- Job: hold the swinging bar of a microscope's mirror to the stand, so that it turns by hand and stays where it is left.
- Datum: the stand's flat face, with an M3 hole tapped 5.5 mm deep.
- The bar lies on that face. It is 4 mm thick, 12 mm wide and has a 5 mm pivot hole.
- A wave washer, 10 mm outside and 5.3 mm inside, lies on the bar. It gives the right drag when squeezed to 0.7 mm.
- Motion: 74 degrees each way, by hand. The bar carries less than 0.1 kg.
- The drag must not depend on how hard the fitter tightens, and turning the bar must not loosen the joint.
- Dry indoor use, in plain sight.
- 1,500 a year.

A plain screw would set the drag by its tightness, so this one has a shoulder. The shoulder is 4.7 mm long: 4 mm of bar plus 0.7 mm of squeezed washer. Tightened hard against the stand, it always leaves the washer the same room, and the bar turns on the shoulder, not on the thread.

The shoulder is 4.95 mm across for the 5 mm hole. The M3 end is 4.7 mm long, which leaves 0.8 mm at the bottom of the tapped hole, and a relief groove lets the shoulder seat fully. The 9 mm head covers most of the washer and has a 1 mm slot.

It is turned from free-cutting steel bar in one piece, slotted, then nickel plated against rust and for looks.

The part in CadQuery (millimetres):

```python
"""Pivot screw."""

import math
import cadquery as cq

PLAY = 0.05
M3 = (3, 0.5)
SLOT_W = 1
SLOT_DEPTH = 0.7
WAVE_GAP = 0.7
PIVOT_D, PIVOT_HEAD, PIVOT_TIP = 5, (9, 2), 4.7  # shoulder screws, locked by tightening on the shoulder
BAR_T = 4


def relief(thread):
    """Width and depth of the groove in which a male thread ends."""
    return max(0.9, round(1.3 * thread[1], 1)), round(0.65 * thread[1], 2)


def spigot(thread, shoulder, tip):
    """Corners of a male thread from shoulder to tip: relief, thread, lead chamfer."""
    d, (width, depth), way = thread[0], relief(thread), math.copysign(1, tip - shoulder)
    start = shoulder + way * width
    return [(d - 2 * depth, shoulder), (d - 2 * depth, start), (d, start), (d, tip - way * depth), (d - 2 * depth, tip)]


def slotted(head, *shank, slot=(SLOT_W, SLOT_DEPTH)):
    """A screw: the head stands on z = 0, the shank's corners run down from there."""
    d, height = head
    radius = height / 4
    screw = (
        cq.Workplane("XZ")
        .moveTo(0, height)
        .lineTo(d / 2 - radius, height)
        .tangentArcPoint((d / 2, height - radius), relative=False)
        .lineTo(d / 2, 0)
        .polyline([(diameter / 2, z) for diameter, z in shank] + [(0, shank[-1][1])], includeCurrent=True)
        .close()
        .revolve(360, (0, 0, 0), (0, 1, 0))
    )
    groove = cq.Workplane("XY", origin=(0, 0, height)).rect(slot[0], 2 * d).extrude(-slot[1])
    return screw.cut(groove)


grip = BAR_T + WAVE_GAP

result = slotted(PIVOT_HEAD, (PIVOT_D - PLAY, 0), (PIVOT_D - PLAY, -grip), *spigot(M3, -grip, -grip - PIVOT_TIP))
```
